Right-hand side of a flail mower's head; it carries rotor and belt drive. (y rearward, z up) from the rotor's axis, in mm. 300 a year.

- Flail tips sweep a 156 radius, 5 from the inner face: nothing may protrude there.
- Rotor, with 35 thick shaft ends, is lifted in from below. Its bearing bolts outside, four M10 on an 83 square; a fixed 76 ring passes through round the shaft.
- Cross shaft, 35 thick, at (200, 270): outside bearing with the same bolts, 108 square flange, belt pull about 1.7 kN.
- Inside, a hood, a 40 square beam at y = 190 to 230, z = 78 to 118, and ribs at y = 128 and 196 up to z = 240 join on.
- Skid, M10: (-183, -19), (-101, -90), (121, -80). Skid's underside: z = -172.
- Threads: M10 (66, 150), (90, 182); M8 (-51, 123), (158, 23); M6 (-139, 145), (-114, 101).

This is a flat piece with many holes that is welded to the hood, so I laser-cut it from 8 mm S235 and finish the holes in a jig. The thickness follows from the flails. Rotor bearing and skid bolts need heads flush with the inner face, and an M10 countersink 22.4 mm wide goes 5.2 mm deep. In 8 mm it leaves 2.8 mm of straight hole, and there is enough metal for the M10 threads.

A 40 mm slot runs from the rotor's axis out through the lower edge. The 35 mm shaft ends pass up it, so the rotor goes in complete. At its top a 76.8 mm hole clears the fixed ring.

Behind the crown an ear rises to z = 328 and gives the cross shaft's bearing flange full support. A lower step in front of it backs the front rib, so the belt pull goes into both ribs. The lower edge ends at z = -150, above the skid's sole, so the skid takes the wear.

The part in build123d (millimetres):

```python
"""Right plate."""

import math
from build123d import *

SIDES = (1, -1)  # left, right
CLEAR = {3: 3.4, 4: 4.5, 6: 6.6, 8: 9, 10: 11, 12: 13}
PLATE_T = 8
SUNK_HOLE, SUNK_D = 12, 22.4  # ISO 10642 M10: nothing stands into the flails' way
HOOD_BACK = 190
ROTOR_SLOT = 40
SKID = [(-266, 60), (-260, 5), (-185, -105), (-45, -172), (60, -172), (184, -102)]
SKID_T = 5
TAB_H = 45
SKID_TABS = ((1, 63), (2, 69), (4, 98))
PUSH_AT = (-146, 156)
PUSH_LEAN = 30.5
PUSH_BOLTS = (-13, -64)
WRAP_D = 76
UCF = 108
UCF_BOLTS = 83
UCF_HOLES = [(u * UCF_BOLTS / 2, v * UCF_BOLTS / 2) for v in (-1, 1) for u in (-1, 1)]
CROSS = (200, 270)
SLIDE_BOLT_OFF = -36
SLIDE_BOLT_SPAN = 40
TENSIONER_ALONG = 180
SECOND_C, SECOND_ANGLE = math.hypot(*CROSS), math.degrees(math.atan2(CROSS[1], CROSS[0]))
CASE_LOW_R = 92
CASE_TOP_R = 84
CASE_TAB_REACH, CASE_TAPER = 25, math.degrees(math.asin((CASE_LOW_R - CASE_TOP_R) / SECOND_C))


def polar(length, angle, start=(0, 0)):
    return start[0] + length * math.cos(math.radians(angle)), start[1] + length * math.sin(math.radians(angle))


def heading(a, b):
    return math.degrees(math.atan2(b[1] - a[1], b[0] - a[0]))


def case_bolt(side, along):
    """A bolt of the belt case, on its front (1) or rear (-1) flank, and the way that its tab points."""
    out = SECOND_ANGLE + side * (90 - CASE_TAPER)
    return polar(along, out - side * 90, polar(CASE_LOW_R - 1 + CASE_TAB_REACH, out)), out


def on_push(along):
    return polar(along, 90 + PUSH_LEAN, PUSH_AT)


def tab_seat(run, along):
    """Where a tab stands on the skid, and the slope there."""
    slope = heading(SKID[run], SKID[run + 1])
    return polar(SKID_T, slope + 90, polar(along, slope, SKID[run])), slope


def on_slide(off, along=0):
    """Out from the middle line of the second belt, where its roller runs."""
    return polar(off, SECOND_ANGLE - 90, polar(TENSIONER_ALONG + along, SECOND_ANGLE))


SLIDE_BOLTS = [on_slide(SLIDE_BOLT_OFF, way * SLIDE_BOLT_SPAN / 2) for way in SIDES]
CASE_BOLTS = [case_bolt(1, 66), case_bolt(-1, 110)]
SKID_BOLTS = [polar(TAB_H, slope + 90, foot) for foot, slope in (tab_seat(*tab) for tab in SKID_TABS)]
SUNK_HOLES = UCF_HOLES + SKID_BOLTS


def outline(*corners):
    """A face from corners (u, v) or (u, v, radius)."""
    with BuildSketch() as sketch:
        with BuildLine():
            FilletPolyline(*[c[:2] for c in corners], radius=[c[2] if len(c) > 2 else 0 for c in corners], close=True)
        make_face()
    return sketch.sketch


def holes(places, d):
    """Holes in the open sketch."""
    with Locations(*places):
        Circle(d / 2, mode=Mode.SUBTRACT)


def side_plate(top, extra):
    """top: the corners from the rear ear to the hood's crown; extra: a face with further holes."""
    with BuildPart() as plate:
        with BuildSketch(Plane.YZ):
            add(outline(*top, (-75, 215, 160), (-218, 100, 130), (-218, -15, 100), (-70, -150, 90), (55, -150, 50), (HOOD_BACK + 6, -48, 10),
                        (HOOD_BACK + 6, 72), (236, 72), (236, 105)))
            with Locations((0, -100)):
                SlotCenterToCenter(200, ROTOR_SLOT, rotation=90, mode=Mode.SUBTRACT)  # the rotor goes in from below
            holes([(0, 0)], WRAP_D + 0.8)
            holes([on_push(along) for along in PUSH_BOLTS], 6)
            if extra:
                add(extra, mode=Mode.SUBTRACT)
        extrude(amount=PLATE_T / 2, both=True)
    return plate.part


def right_blank():
    with BuildSketch() as drive:
        with Locations(CROSS):
            Circle(ROTOR_SLOT / 2)
            with Locations(*UCF_HOLES):
                Circle(CLEAR[10] / 2)
        with Locations(*SLIDE_BOLTS):
            Circle(5)
        with Locations(*[at for at, _ in CASE_BOLTS]):
            Circle(4)
    top = CROSS[1] + UCF / 2 + 4
    return side_plate([(260, 105, 5), (260, top, 10), (142, top, 10), (142, 266), (98, 266, 5), (98, 215)], drive.sketch)


blank = right_blank()
side = -1

with BuildPart() as plate:
    add(blank)
    with Locations(*[Plane((-side * PLATE_T / 2, *at), z_dir=(-side, 0, 0)) for at in SUNK_HOLES]):
        CounterSinkHole(SUNK_HOLE / 2, SUNK_D / 2, counter_sink_angle=90)

result = plate.part
```
